This shaft carries knee torque out of a robot's body through the middle of the hip drive. Positions in millimetres outward from the robot's middle plane.
- 17.2 to 22.2: plain bush, bore 5.
- 22.4 to 25.7: gear carrier with a hexagon socket, 5 across flats; a thrust washer follows.
- 26.2 to 43.2: another shaft, bore 6.4, spins round it; no contact.
- 50.6 to 55.6: ball bearing, bore 6, then a 1 mm spacer.
- 56.6 to 63.5: crank with a hexagon socket, 5.5 across flats, kept on by a DIN 471 5 x 0.6 circlip.
- A 2.4 cable in a 3.2 liner passes right through.
- 2.6 N m peak, both ways; the crank's rod pulls sideways with 324 N at 66.5.
- 60,000 a year.

The cable's liner sets a 3.3 mm bore and the ball bearing a 6 mm outside, so the wall is thin and the steel must be strong. The rod bends the shaft at the bearing's middle with 324 N x 13.4 mm = 4.3 N m, which gives about 225 MPa. Hardened and tempered 42CrMo4 has ample margin.

It starts as drawn tube, which already has the bore. It is turned at both ends, the hexagons are milled, and the fits are ground after hardening.

Everything threads on from an end. The 4.96 mm inner journal passes the carrier's 5 mm socket, which then stops against the 6 mm round. The 5 mm stub outside passes the crank. The outer hexagon is the larger, since it bends as well as twists. Both are slightly oversize for a press fit: 0.02 mm inside, 0.01 mm outside. The circlip's groove is 4.8 mm across and 0.7 mm wide, with 0.8 mm of shaft beyond it.

The part in CadQuery (millimetres):

```python
"""Knee shaft."""

import math
import cadquery as cq

PRESS = 0.02
SEAT_PRESS = 0.01
DRIVE_X = (4, 25)  # knee drive, hip drive
GEAR_Z = 14.2
GEAR_W = 4
LEAD_IN = 0.3
CARRIER_Z = 18.4
KNEE_SHAFT = 6
KNEE_HEX = 5
CRANK_HEX = 5.5
CABLE_BORE = 3.3
PILOT_BUSH = (5, 5)
CIRCLIP = (4.8, 0.7, 0.6, 0.8)  # DIN 471 5 x 0.6: the groove's diameter and width, the ring's thickness, the shaft beyond
CRANK_X = (59.5, 63.5)
CRANK_HUB_X = (56.6, CRANK_X[1])


def spun(profile):
    """A solid of revolution about Z."""
    return cq.Workplane("XZ").polyline(profile).close().revolve(360, (0, 0, 0), (0, 1, 0))


KNEE_HUB = (9.2, 3.3)
PILOT_BUSH_X, KNEE_CARRIER_X, KNEE_JOURNAL = DRIVE_X[0] + GEAR_Z + GEAR_W - PILOT_BUSH[1], DRIVE_X[0] + CARRIER_Z, PILOT_BUSH[0] - 0.04
KNEE_SHAFT_X, KNEE_STUB = (PILOT_BUSH_X - 0.2, CRANK_X[1] + CIRCLIP[1] + CIRCLIP[3]), 5
KNEE_HEXAGONS = ((KNEE_CARRIER_X, KNEE_CARRIER_X + KNEE_HUB[1], KNEE_HEX + PRESS), (*CRANK_HUB_X, CRANK_HEX + SEAT_PRESS))  # from, to, across flats


def make_knee_shaft():
    """Hollow for the wheel's cable. It runs in the pilot bush and a ball bearing; hexagons drive the carrier and the crank, which a circlip keeps on.
    Inward the crank's spacer stops it on the bearing, outward the carrier's hub on the thrust washer."""
    (start, end), r, stub, shoulder = KNEE_SHAFT_X, KNEE_SHAFT / 2, KNEE_STUB / 2, CRANK_X[1]
    groove, land, journal = CIRCLIP[0] / 2, shoulder + CIRCLIP[1], KNEE_JOURNAL / 2
    shaft = spun([(CABLE_BORE / 2, start), (journal - LEAD_IN, start), (journal, start + LEAD_IN), (journal, KNEE_CARRIER_X), (r, KNEE_CARRIER_X + r - journal), (r, shoulder),
                  (groove, shoulder), (groove, land), (stub, land), (stub, end - 0.15), (stub - 0.15, end), (CABLE_BORE / 2, end)])
    for z0, z1, across in KNEE_HEXAGONS:
        shaft = shaft.cut(
            cq.Workplane("XY", origin=(0, 0, z0))
            .circle(r + 1)
            .polygon(6, across / math.cos(math.pi / 6))
            .extrude(z1 - z0)
        )
    return shaft


result = make_knee_shaft()
```
